Carry a 0.15 kg camera gimbal ahead of a drone's body. Heights are from the upper face of the body's bottom plate, lengths forward from the aircraft's centre. The top plate lies 27 mm higher; both plates end in a tongue 47 mm wide at 98 mm and have 3.4 mm holes at 92 mm, 19 mm to each side.

The gimbal hangs from a 52 × 44 mm plate centred at 149 mm, with its top at +4 mm and M3 threads 11 mm to each side and 17 mm fore and aft of its centre. Soft dampers join this to a 50 × 42 mm plate whose underside is at −8 mm and which needs 2 mm of free travel; a 24 mm housing hangs below it. If the dampers tear, the gimbal must not fall. Its leads pass back into the body. The bottom plate can reach 80 °C. 300 a year.

At 80 °C PETG would soften, so the bracket is printed in ASA. It lies on its side, and the layers run along the neck that carries the overhang.

A block 47 mm wide fills the space between the plates. Heat-set inserts go in from both faces, and the block also holds the plates apart at the nose. A duct 28 mm wide runs through it for the leads, with 3 mm of wall to the insert holes.

In front, a canopy with a 2.5 mm roof and cheeks covers the gimbal. A thicker pad, 30 mm wide, meets the hanging plate, and the screw heads are sunk in it. The cheeks stand 54 mm apart inside, which gives the lower plate 2 mm on each side.

Two ledges lie 4 mm below that plate and catch it if the dampers fail. The 30 mm between them is open to the front, so the complete gimbal slides in with its 24 mm housing hanging through. That is also the weak side: with the mouth left open, only the leads would keep the gimbal from sliding out forward once the dampers are torn. So each ledge has an upright 3 mm hole at 170 mm, 19.5 mm from the middle; once the gimbal is in, a 2.5 mm cable tie through both holes, with its head underneath, closes the mouth in front of the housing. A gimbal torn loose then slides 8 mm at most before its housing meets the tie, and its plate still lies on the ledges. The tie holds 80 N, and the gimbal weighs 1.5 N. The tie is 1 mm thick, which leaves the lower plate 3 mm of travel above it; it needs 2 mm.

The model, in CadQuery:

```python
"""Nose bracket. Stands between the plates and carries the gimbal under a canopy, with two ledges to catch it.
Its origin lies on the floor that the aircraft stands on, under the aircraft's centre and 131.5 mm below the bottom plate's upper face; the nose points to -y."""

from itertools import product as pairs
import cadquery as cq

ARM_Z = 145  # arm axes above the floor
M3_CLEAR = 3.4
INSERT_D = 4
INSERT_HOLE = 8
PLATE_GAP = 27
FLOOR_Z = ARM_Z - PLATE_GAP / 2  # upper face of the bottom plate
ROOF_Z = ARM_Z + PLATE_GAP / 2  # lower face of the top plate
BLOCK_SCREWS = [(x, y) for y in (-92, 92) for x in (-19, 19)]
NOSE_W = 47
YAW_Y = -149
CANOPY_Z, CANOPY_W, CANOPY_FROM, CANOPY_TO, CHEEK_TO, CHEEK_Z = 140, 59, -126, -174, -163.5, 116
DAMPER_PLATE_T = 1.5
UPPER_PLATE_Z = 134
CANOPY_SCREWS = list(pairs((-11, 11), (-17, 17)))
TIE_HOLE_D, TIE_HOLES = 3, [(-19.5, -170), (19.5, -170)]  # a cable tie through both closes the mouth between the ledges


def both_sides(half):
    """The corners of the half at +x, and their mirror images."""
    return [*half, *[(-x, y) for x, y in half[::-1]]]


def level(z):
    return cq.Workplane("XY", origin=(0, 0, z))


def side_profile(corners, width):
    """A solid with corners (y, z), centred on the aircraft's middle plane."""
    return cq.Workplane("YZ", origin=(-width / 2, 0, 0)).polyline(corners).close().extrude(width)


def insert_holes(screws):
    """Blind holes for heat-set inserts, from both plates."""
    lower = level(FLOOR_Z).pushPoints(screws).circle(INSERT_D / 2).extrude(INSERT_HOLE)
    upper = level(ROOF_Z - INSERT_HOLE).pushPoints(screws).circle(INSERT_D / 2).extrude(INSERT_HOLE)
    return lower.union(upper)


half, wall, seat = CANOPY_W / 2, 2.5, UPPER_PLATE_Z + DAMPER_PLATE_T

neck = [(-85, FLOOR_Z), (-85, ROOF_Z), (-98, ROOF_Z), (-106, 154), (-106, 147), (-110, 144), (CANOPY_FROM, CANOPY_Z - 2), (CANOPY_FROM, FLOOR_Z - 6), (-104, FLOOR_Z)]
part = side_profile(neck, NOSE_W).edges(cq.selectors.NearestToPointSelector((0, -106, 154))).fillet(1)

roof = (
    level(CANOPY_Z - wall)
    .polyline(both_sides([(NOSE_W / 2, CANOPY_TO), (NOSE_W / 2, CHEEK_TO), (half, CHEEK_TO), (half, CANOPY_FROM + 1)]))
    .close()
    .extrude(wall)
    .edges("|Z and <Y").fillet(1.5)
    .edges("|Z and >Y").fillet(1)
)
pad = cq.Workplane("XY", origin=(0, CANOPY_TO, seat)).box(30, CANOPY_FROM - CANOPY_TO, CANOPY_Z - seat, centered=(True, False, False))
part = part.union(roof).union(pad)

cheek = (
    cq.Workplane("XZ", origin=(0, CANOPY_FROM, 0))
    .polyline([(half, CANOPY_Z - wall), (half, CHEEK_Z), (15, CHEEK_Z), (15, CHEEK_Z + 3.5), (half - wall, CHEEK_Z + 3.5), (half - wall, CANOPY_Z - wall)])
    .close()
    .extrude(CANOPY_FROM - CHEEK_TO)
)
ledge = (
    cq.Workplane("XY", origin=(15, CANOPY_TO, CHEEK_Z))
    .box(24 - 15, CHEEK_TO - CANOPY_TO, 3.5, centered=False)
    .edges("|Z and <Y").fillet(2)
)
side = cheek.union(ledge)
part = part.union(side).union(side.mirror("YZ"))

back = cq.Workplane("XY", origin=(0, CANOPY_FROM, FLOOR_Z - 6)).box(CANOPY_W, 3, CANOPY_Z - FLOOR_Z + 6 - wall, centered=(True, False, False))
part = part.union(back)

harness = [(-84, 135), (-84, 150), (-102, 150), (-107, 145), (-110, 150), (CANOPY_FROM + 2, 150), (CANOPY_FROM + 2, 135), (CANOPY_FROM - 2, 135), (CANOPY_FROM - 2, 129), (-112, 132)]
part = part.cut(side_profile(harness, 28))

for z in (CANOPY_Z, CHEEK_Z + 3.5):  # bevels along the canopy's brow and the ledges' tips
    part = part.cut(side_profile([(CANOPY_TO, z - 1.2), (CANOPY_TO + 1.2, z), (CANOPY_TO, z)], CANOPY_W))

part = part.cut(insert_holes(BLOCK_SCREWS[:2]))
part = (
    part.copyWorkplane(cq.Workplane("XY", origin=(0, YAW_Y, CANOPY_Z)))
    .pushPoints(CANOPY_SCREWS)
    .cboreHole(M3_CLEAR, 6.4, 2, CANOPY_Z - seat)
)
part = part.cut(level(CHEEK_Z).pushPoints(TIE_HOLES).circle(TIE_HOLE_D / 2).extrude(3.5))  # through the ledges only

result = part
```
